- Closes the gear of a robot joint toward its motor and holds the motor shaft's locating bearing.
- Datum: the shaft's axis and the gear's end face, z = 0, with z toward the motor.
- Gear: 110 mm across, with a 92 mm recess whose thin diaphragm lies at z = -3.1. An O-ring fills the recess's edge down to z = -1.2 and needs a wall to seal on. Inside 62 mm there is free room to z = -20.
- Twelve M4 screws on a 102 mm circle, the first at 15°, stand 12.5 mm out of the gear. They go on into aluminium threads 9.6 mm deep and need two diameters of grip.
- Housing: an 84.9 mm bore to centre in. Motor coils, 79.4 mm across, begin 1 mm past its shoulder.
- Bearing: steel, 25 x 37 x 7, at z = -5 to 2, held both ways against 250 N. A 28.3 mm ring turns with the shaft just past it.
- Up to 80 °C. 9,000 a year.

All seats must share one axis, so this is a turned part in 6061-T6, with twelve drilled holes.

The flange is 4 mm thick, which leaves the screws 8.5 mm of thread, just over two diameters. Toward the gear, a 91.96 mm pilot reaches to z = -1.9. That backs the whole O-ring and stays 1.2 mm off the diaphragm. Toward the motor, a thin ring of 84.86 mm centres the plate in the housing. Its wall is only 1.5 mm, so it passes outside the coils.

The bearing sits in a boss that uses the free room inside the gear. A 1.5 mm lip stops it on the motor side and leaves a 34 mm hole for the turning ring. A retaining ring in a 39 mm groove stops it on the other.

Aluminium grows away from steel: 37 x 0.000011 x 45 = 0.018 mm at 65 °C. The seat is therefore 0.02 mm tight, and at 80 °C it is loose by less than 0.01 mm.

The model, in CadQuery:

```python
"""Large end plate. Drawn in the joint's own levels: the gear's end face lies at z = -24.7, and z runs toward the motor."""

import math
import cadquery as cq

out = 67.2  # centre to output face
hub_h = 10
gear_d = 110  # strain wave gear, size 25
gear_screws = (51, 12)  # circle radius, count
spline_w = 10
race_w = 19
brim_d = 92
brim_t = 3.5
end_plate_t = 4
end_plate_pilot = 1.9  # reaches into the brim, and stays clear of the flexspline's diaphragm
rear_bearing = (25, 37, 7)  # 6805
rear_fit = 0.02  # of the rear bearing (C4) in the aluminium end plate: tight to 65 C, and under 0.01 free at 80 C
stator_d = 85
shrink_fit = 0.1  # of the stator; the housing grows away by half of it at 80 C
LEAD_IN = 0.4
SLIP = 0.04  # play on diameter of pilots and bonded seats
CLIP_PLAY = 0.05
CLEARANCE = 4.5  # for the gear's M4 screws
clip_t, groove_d, groove_w, land = 1.5, 39, 1.6, 3  # a retaining ring, its groove, and the least metal beyond that; DIN 472

end_plate = -out + hub_h + spline_w + race_w + brim_t
seat_z = end_plate + end_plate_t
rear_z = seat_z - 2 - rear_bearing[2]
bore_clip_z = rear_z - CLIP_PLAY - clip_t
stator_seat = stator_d - shrink_fit


def chamfered(corners):
    """The (r, z) points of a profile; a third number chamfers that corner."""
    points = []
    for before, (r, z, *size), after in zip(corners[-1:] + corners, corners, corners[1:] + corners[:1]):
        for other in (before, after) if size else ():
            share = size[0] / math.dist((r, z), other[:2])
            points.append((r + (other[0] - r) * share, z + (other[1] - z) * share))
        points += [] if size else [(r, z)]
    return points


# Holds the motor shaft's locating bearing between a lip and a retaining ring.
seat, spigot, pilot = (rear_bearing[1] - rear_fit) / 2, (stator_seat - SLIP) / 2, (brim_d - SLIP) / 2
boss, foot = groove_d / 2 + 2, bore_clip_z - land
end_plate_profile = [
    (seat, foot, LEAD_IN),
    (boss, foot, LEAD_IN),
    (boss, end_plate - end_plate_pilot),
    (pilot, end_plate - end_plate_pilot, 0.3),
    (pilot, end_plate),
    (gear_d / 2, end_plate, 0.3),
    (gear_d / 2, seat_z, LEAD_IN),
    (spigot, seat_z),
    (spigot, seat_z + 2, LEAD_IN),
    (spigot - 1.5, seat_z + 2),
    (spigot - 1.5, seat_z),
    (seat - 1.5, seat_z),
    (seat - 1.5, seat_z - 2),
    (seat, seat_z - 2),
    # the retaining ring's groove
    (seat, bore_clip_z + groove_w),
    (groove_d / 2, bore_clip_z + groove_w),
    (groove_d / 2, bore_clip_z),
    (seat, bore_clip_z),
]

plate = (
    cq.Workplane("XZ")
    .polyline(chamfered(end_plate_profile))
    .close()
    .revolve(360, (0, 0, 0), (0, 1, 0))
)

# Evenly spaced screw holes that straddle +X
gear_r, gear_count = gear_screws
screw_holes = (
    cq.Workplane("XY", origin=(0, 0, end_plate))
    .polarArray(gear_r, 180 / gear_count, 360, gear_count)
    .circle(CLEARANCE / 2)
    .extrude(end_plate_t)
)

result = plate.cut(screw_holes)
```
